A welded table carries a palletizing robot above its conveyors, and stands on four of these.

1. Heights above the floor: the anchored foot plate's top is at 15 mm, the deck's underside at 873 mm.
2. Beams 120 mm wide and 100 mm high meet the leg right under the deck, and on three legs a knee brace 60 mm wide at about 480 mm.
3. The foot plate is 230 mm square, with a 20 mm hole in its middle. Its M16 anchors sit 87 mm from the middle both ways and need 15 mm round them.
4. At worst one leg takes 20 kN downward and 2.5 kN sideways at its top. It may give way by 1 mm at most, since the robot's accuracy depends on it.
5. It must not collect dust or water.
6. 1,200 a year, at low cost.

Stiffness decides, not strength, and the side force may come from any direction. That calls for a square hollow section.

I take 120 x 120 x 5 mm S235, as wide as the beams, so the weld faces are flush. Its rounded corners stay 27 mm clear of the room that the anchors need. Under 20 kN its roughly 2,240 mm² see 9 MPa. If the foot alone held it, 2.5 kN at the top would bend it with 2.1 kN m, or 26 MPa, and move it by 0.5 mm. The beams make it stiffer still.

The length is 873 − 15 = 858 mm, with both ends sawn square. Deck and foot plate cover the tube's ends, and water can leave by the plate's hole, so it needs no caps.

There are no holes or notches: one saw cut per leg is all the work before welding and painting.

The model, in FreeCAD:

```python
"""Table leg, drawn upright from its lower end, which stands on the foot plate, 15 above the floor."""

import FreeCAD as App
import Part
from FreeCAD import Vector

TABLE_TOP = 885
TABLE_TUBE = 120
TUBE_WALL = 5
TABLE_DECK = 12
PLATE = 15

TABLE_UNDER = TABLE_TOP - TABLE_DECK


def rounded_bar(width, height, radius, length):
    """An upright bar around the Z axis with rounded corners."""
    bar = Part.makeBox(width, height, length, Vector(-width / 2, -height / 2, 0))
    upright = [e for e in bar.Edges if e.BoundBox.ZLength > length / 2]
    return bar.makeFillet(radius, upright)


def make_tube(width, height, wall, length):
    outside = rounded_bar(width, height, 2 * wall, length)
    inside = rounded_bar(width - 2 * wall, height - 2 * wall, wall, length)
    return outside.cut(inside)


result = make_tube(TABLE_TUBE, TABLE_TUBE, TUBE_WALL, TABLE_UNDER - PLATE)
Part.show(result)
```
